Design the arm that carries one motor of a four-rotor aircraft. Measure from the inner root bolt, outward along the arm.

The root lies between two plates 20 mm apart, on M4 bolts at 0 and 30 mm. The bolts screw through an aluminium insert 8 mm wide, which is bonded inside the arm from -12 to 42 mm and leaves the wires room beside it. The motor stands on top with its axis at 215 mm; two of its M3 screws lie on the arm's centreline, 16 mm either side of that axis. Its three 2 mm wires come down at 179 mm, through a rubber grommet for an 8 mm hole, and must reach the root protected. A landing leg joins the outer end and starts at 240 mm. Its spigot is bonded 48 mm deep into the arm and holds an aluminium sleeve round each of the two motor screws on the centreline.

Full thrust is 20 N up at the motor, which should move less than 0.3 mm. A hard landing puts 30 N up on the foot, at 256 mm. The arm works outdoors. We need 800 a year.

The plates fix the height at 20 mm, and the wires want a hollow section, so stock square tube of 20 x 20 x 1 mm in 6063-T6 does both jobs. It sits flat on the plates and gives the motor a flat seat. Its 1 mm walls would cave in under tight bolts, so the insert and the sleeves, all 17.8 mm high, are bonded in first and carry the clamping force from wall to wall.

At 20 N the motor moves 0.14 mm measured from the outer bolt and 0.22 mm from the inner one. The landing load gives 30 x 226 = 6,800 N mm at the outer bolt, under 20 MPa with the hole taken off.

The tube is sawn to 252 mm, starting 12 mm inboard of the first bolt. A jig places the 4.2 mm bolt holes and the 3.2 mm motor holes through both walls. The 8 mm wire hole goes through the top wall only, so the lower wall stays whole there. Ends and holes are deburred and brushed inside and out, because a sharp edge would cut the wires, and the arm is then anodised.

The model, in build123d:

```python
"""Arm."""

from build123d import *

TUBE, TUBE_WALL, TUBE_R = 20, 1, 1.5  # stock square tube
ARM_FROM = -12
ARM_TO = 240
BOLT_PITCH = 30
MOTOR_AT = 215
WIRE_AT = 179
WIRE_HOLE = 8
M3_HOLE = 3.2
M4_HOLE = 4.2
MOTOR_PCD = 32
BASE = (Align.CENTER, Align.CENTER, Align.MIN)
CUT = Mode.SUBTRACT
Z = Vector(0, 0, 1)


def span(size, middle=0):
    return middle - size / 2, middle + size / 2


def facing(at, way):
    """A place whose z axis points that way."""
    return Plane(origin=at, z_dir=way).location


def boss(at, way, d, length, mode=Mode.ADD):
    """Feature: a round boss."""
    with Locations(facing(at, way)):
        Cylinder(d / 2, length, align=BASE, mode=mode)


def bore(at, way, d, depth):
    """Feature: a flat-bottomed hole."""
    boss(at, way, d, depth, CUT)


with BuildPart() as arm:
    with BuildSketch(Plane.YZ.offset(ARM_FROM)):
        RectangleRounded(TUBE, TUBE, TUBE_R)
        RectangleRounded(TUBE - 2 * TUBE_WALL, TUBE - 2 * TUBE_WALL, TUBE_R - TUBE_WALL, mode=CUT)
    extrude(amount=ARM_TO - ARM_FROM)
    with Locations((0, 0), (BOLT_PITCH, 0)):
        Hole(M4_HOLE / 2)
    with Locations(*[(x, 0) for x in span(MOTOR_PCD, MOTOR_AT)]):
        Hole(M3_HOLE / 2)
    bore((WIRE_AT, 0, 0), Z, WIRE_HOLE, TUBE)

result = arm.part
```
